Black trim for the back of a toy spider, which also hides the rough slot under its switch. Coordinates: y toward the tail, z up.

The red cover beneath it has a ridge that bends in side view through these points: (1, 43.6), (10, 56.8), (29.5, 67.3), then level to (54, 67.3). The level part is 38 mm wide. Two holes go straight down from it at x = ±9, y = 42. They are 5.5 mm deep and taper from 3.47 mm at the top to 3.35 mm.

The switch's knob is 3.6 mm square, centred on y = 39.5, and slides 2.5 mm each way along y. Its top is at z = 72.6 and a finger has to get at it. The slot in the cover is 9 mm wide and runs from y = 27 to 52; none of it should show.

Pressed on once by hand and left there. 60,000 a year.

The panel follows the ridge from y = 1 to 54, so it covers the whole slot, and the bends stop it sliding toward the tail. Forward and sideways the pegs stop it. At 1.3 mm thick in ABS it leaves the knob 4 mm proud for a finger. It is 25.4 mm wide, with two shoulders of 30.6 mm near the front.

The knob's window is 4.8 x 10 mm. That leaves 0.6 mm at the sides and 0.7 mm at each end of the travel, and the rest of the slot stays hidden.

Two split pegs hold the panel. Each has one barb, 0.35 mm proud and facing outward, that latches 5.7 mm below the seat, so 0.2 mm of room remains behind it. The 1 mm slit lets the prong give way.

It is moulded with the parting along its seat. A barb on a peg that points down is an undercut, so each takes a small side core. That is the price of having no screws in view.

The part in FreeCAD (millimetres):

```python
"""Top panel."""

from math import radians, tan

import FreeCAD as App
import Part
from FreeCAD import Vector

LEAST_DRAFT = 0.6  # on deep walls
PLAY = 0.2  # of running fits, on the diameter or endwise, and behind a barb
DOWEL_D, DOWEL_LENGTH, DOWEL_SLIT = 3.4, 5.5, 1  # small split pegs of the trim, snapped in once
DOWEL_BARB, DOWEL_TIP = 0.35, 1.8  # one prong has a barb, which a side core forms
BACK_Z = 67.3
BACK_LINE = [(-2.5, 38.5), (10, 56.8), (29.5, BACK_Z), (54, BACK_Z), (76, 51.5)]
PANEL_FROM_Y, PANEL_THICKNESS = 1, 1.3
PANEL_PLAN = [(12.7, -2), (12.7, 11), (15.3, 12.5), (15.3, 18), (12.7, 20.5), (12.7, 54)]
PANEL_DOWELS = [(-9, 42), (9, 42)]
SWITCH_Y = 39.5
SWITCH_THROW = 2.5
KNOB = 3.6


def prism(points, direction):
    """A solid from a closed outline of 3D points, extruded along the direction."""
    return Part.Face(Part.makePolygon([*points, points[0]])).extrude(direction)


def both_sides(half):
    return [*half, *[(-a, b) for a, b in reversed(half) if a]]


def on_line(points, a):
    """The height of a polyline at a."""
    (a0, b0), (a1, b1) = next((pair for pair in zip(points, points[1:]) if a <= pair[1][0]), points[-2:])
    return b0 + (b1 - b0) * (a - a0) / (a1 - a0)


def dowel(at, root, mouth, facing):
    """A split peg that hangs from its root through a hole, and latches under it with a barb that looks toward the angle `facing`."""
    grip = DOWEL_LENGTH + PLAY
    under, r = mouth - grip, DOWEL_D / 2 - grip * tan(radians(LEAST_DRAFT))
    tip = under - DOWEL_TIP
    height = root - under
    peg = Part.makeCone(r, r + height * tan(radians(LEAST_DRAFT)), height, Vector(0, 0, under))
    tips = []
    for x in (0, DOWEL_BARB):
        tips.append(Part.makeCone(r - 0.01, r, 0.3, Vector(x, 0, under - 0.3)))
        tips.append(Part.makeCone(r - 0.5, r - 0.01, DOWEL_TIP - 0.3, Vector(x, 0, tip)))
    peg = peg.multiFuse(tips).removeSplitter()

    profile = both_sides([(DOWEL_SLIT / 2, mouth - 0.2), (DOWEL_SLIT / 2 + 0.075, tip - 1)])
    slit = prism([Vector(x, -DOWEL_D, z) for x, z in profile], Vector(0, 2 * DOWEL_D, 0))
    corners = [e for e in slit.Edges if e.BoundBox.ZMin > mouth - 0.3 and e.Length > DOWEL_D]
    peg = peg.cut(slit.makeFillet(0.3, corners))

    peg.rotate(Vector(0, 0, 0), Vector(0, 0, 1), facing)
    peg.translate(Vector(*at, 0))
    return peg


def panel_seat():
    return [(PANEL_FROM_Y, on_line(BACK_LINE, PANEL_FROM_Y)), *BACK_LINE[1:4]]


foot, brow, crest, end = panel_seat()
t = PANEL_THICKNESS
top = [(foot[0] - t, foot[1]), (brow[0] - 1.2, brow[1] + 0.2), (brow[0] - 1.15, brow[1] + 1.1), (crest[0] - 0.3, crest[1] + t), (end[0], end[1] + t)]
panel = prism([Vector(-20, y, z) for y, z in [end, crest, brow, foot, *top]], Vector(40, 0, 0))
panel = panel.common(prism([Vector(x, y, 0) for x, y in both_sides(PANEL_PLAN)], Vector(0, 0, 80)))
panel = panel.multiFuse([dowel(at, BACK_Z, BACK_Z, facing) for at, facing in zip(PANEL_DOWELS, (180, 0))])

width, length = KNOB + 1.2, KNOB + 2 * SWITCH_THROW + 1.4
panel = panel.cut(Part.makeBox(width, length, 6, Vector(-width / 2, SWITCH_Y - length / 2, BACK_Z - 3)))

result = panel.removeSplitter()
Part.show(result)
```
